A table slides to and fro, and the moving end of its cable chain has to travel with it. This bracket joins the two.

- The table's plate is 12 mm thick. A guard, 1.5 mm thick, covers its vertical edge, and the bracket bears on the guard. Two M4 threads, 20 mm apart along the travel, lie at mid-thickness.
- The chain's end is 26 mm wide and rests on a level seat 37 mm above those threads. Two M4 screws, 14 mm apart across the travel, hold it; their middle is 42.5 mm out from the guard's face. Nuts go underneath.
- When the table runs into its stops, the chain pulls with 25 N along the travel. A fitter's hand may press down with 50 N on the chain's end.
- Indoor use, 120 a year.

One fold does this job: an upright leg against the guard and a level leg under the chain. It is cut by laser from 3 mm stainless 304, folded with a 3 mm inside radius, drilled and tumbled. Stainless needs no coating after the fold.

The hand's 50 N acts 42.5 mm out. On a section 40 mm wide that makes 2,125 / (40 x 3² / 6) = 35 MPa, far below yield. The chain's pull of 25 N, 37 mm above the fixing, adds about 46 N to each of two screws 20 mm apart.

The level leg runs 2 mm past the chain's outer side, so the whole end is supported. Its holes leave room for the nuts beside the fold. The upright leg ends level with the plate's underside.

The part in CadQuery (millimetres):

```python
"""Chain bracket. x runs up from the plate's two threads, y along the travel from midway between them, z outward from the guard's face."""

import cadquery as cq

CLEARANCE = {3: 3.4, 4: 4.5, 5: 5.5, 6: 6.6, 8: 9}
CAB_TOP = 680
SHEET = 1.5
DECK_H = 115
DECK_TOP = CAB_TOP + DECK_H
SKIN_T = 3
FLOOR_T = 7
TRACK_Z = DECK_TOP - SKIN_T + FLOOR_T
Y_EAR_TOP = 42
FIXTURE_OUT = 146
FIXTURE_T = 12
FIXTURE_TOP = TRACK_Z + Y_EAR_TOP + FIXTURE_T
Y_CHAIN_W = 26
Y_CHAIN_RADIUS = 57
Y_CHAIN_SAG = 25
Y_CHAIN_HOLES = 14
Y_CHAIN_X = 190
BRACKET_W = 40
BRACKET_T = 3

BRACKET_H = DECK_TOP + 2 * Y_CHAIN_RADIUS - Y_CHAIN_SAG - FIXTURE_TOP + FIXTURE_T / 2
BRACKET_REACH = Y_CHAIN_X - FIXTURE_OUT - SHEET
BRACKET_TOP = BRACKET_REACH + Y_CHAIN_W / 2 + 2
INSIDE_R = BRACKET_T  # the inside radius is one thickness
OUTSIDE_R = INSIDE_R + BRACKET_T

plate_holes = (
    cq.Workplane("XY")
    .rarray(1, BRACKET_W / 2, 1, 2)
    .circle(CLEARANCE[4] / 2)
    .extrude(BRACKET_T)
)
chain_holes = (
    cq.Workplane("YZ", origin=(BRACKET_H, 0, BRACKET_REACH))
    .rarray(1, Y_CHAIN_HOLES, 1, 2)
    .circle(CLEARANCE[4] / 2)
    .extrude(-BRACKET_T)
)

bracket = (
    cq.Workplane("XZ")
    .moveTo(-FIXTURE_T / 2, 0)
    .lineTo(BRACKET_H - OUTSIDE_R, 0)
    .tangentArcPoint((OUTSIDE_R, OUTSIDE_R))
    .lineTo(BRACKET_H, BRACKET_TOP)
    .lineTo(BRACKET_H - BRACKET_T, BRACKET_TOP)
    .lineTo(BRACKET_H - BRACKET_T, OUTSIDE_R)
    .tangentArcPoint((-INSIDE_R, -INSIDE_R))
    .lineTo(-FIXTURE_T / 2, BRACKET_T)
    .close()
    .extrude(BRACKET_W / 2, both=True)
    .cut(plate_holes)
    .cut(chain_holes)
)

result = bracket
```
